On top of a robot's sensor column lies a 2 mm rubber wiper that strips a sliding tube as it comes down; this piece must hold the wiper flat and cover it. Seen from the tube's centre, the column's outside runs from -135 to +70 mm lengthways and ±55 mm across, with 7 mm corners. The tube is 100 × 80 mm with 6 mm corners and has 0.5 mm of play a side. M4 threads lie at -121, -61 and +59 mm, ±25 mm across. It is exposed to rain and hose spray, and 120 are wanted a year.

The cap is a flat frame, so it is laser-cut from 3 mm DC01, tumbled to take the sharp edges off, and painted. Its outline follows the column's, which leaves no ledge for water.

The opening is the size that matters. It stands 2 mm off the tube all round: enough that the tube, with 0.5 mm of play, never touches painted steel, and close enough that only a narrow lip of rubber is left unsupported and cannot fold over as the tube moves.

Six 4.5 mm holes match the threads, four beyond one end of the opening and two beyond the other. The long sides, 13 mm wide, have no screw over the 120 mm between them; there only the plate's stiffness holds the rubber down. The narrowest bridge between a hole and the opening is nearly 5 mm.

CAD program (build123d, mm):

```python
"""Column cap. The tube's centre is at x = -155, y = -206, with x lengthways; z = 0 is the underside."""

from build123d import *

SIDES = (-1, 1)  # right, left
CLEAR = {3: 3.4, 4: 4.5, 5: 5.5, 6: 6.6, 8: 9, 10: 11, 12: 13.5}  # ISO 273 medium
COLUMN_X = (-290, -85)
COLUMN_Y = -206
COLUMN_WIDTH = 110
COLUMN_T = 3
TUBE_X = -155
TUBE_SIZE = (100, 80)
CAP_SCREWS = [(x, COLUMN_Y + side * 25) for x in (-276, -216, -96) for side in SIDES]


def outline(*corners):
    """A flat outline from corners (x, y) or (x, y, radius)."""
    face = Face(Wire.make_polygon([c[:2] for c in corners]))
    for x, y, r in (c for c in corners if len(c) > 2):
        face = face.fillet_2d(r, [face.vertices().sort_by_distance((x, y, 0))[0]])
    return face if face.normal_at().Z > 0 else -face


def level(z, up=1):
    """The face at height z that looks up or down."""
    return Plane((0, 0, z), x_dir=(1, 0, 0), z_dir=(0, 0, up))


def cut_at(face, spots, cutter):
    add([face.location * Pos(x, y) * cutter for x, y in spots], mode=Mode.SUBTRACT)


def drill(face, spots, d, depth):
    """Plain holes into a face of the piece that is being built."""
    cut_at(face, spots, Solid.make_cylinder(d / 2, depth, level(-depth)))


def rounded_box(x, y, r):
    return outline((x[0], y[0], r), (x[1], y[0], r), (x[1], y[1], r), (x[0], y[1], r))


def tube_outline(play=0):
    x, y = (v / 2 + play for v in TUBE_SIZE)
    return rounded_box((-x, x), (-y, y), 6 + play)


t = COLUMN_T
play = 2

with BuildPart() as lid:
    extrude(rounded_box(COLUMN_X, (COLUMN_Y - COLUMN_WIDTH / 2, COLUMN_Y + COLUMN_WIDTH / 2), 7), t)
    extrude(Pos(TUBE_X, COLUMN_Y) * tube_outline(play), t, mode=Mode.SUBTRACT)
    drill(level(t), CAP_SCREWS, CLEAR[4], t)

result = lid.part
```
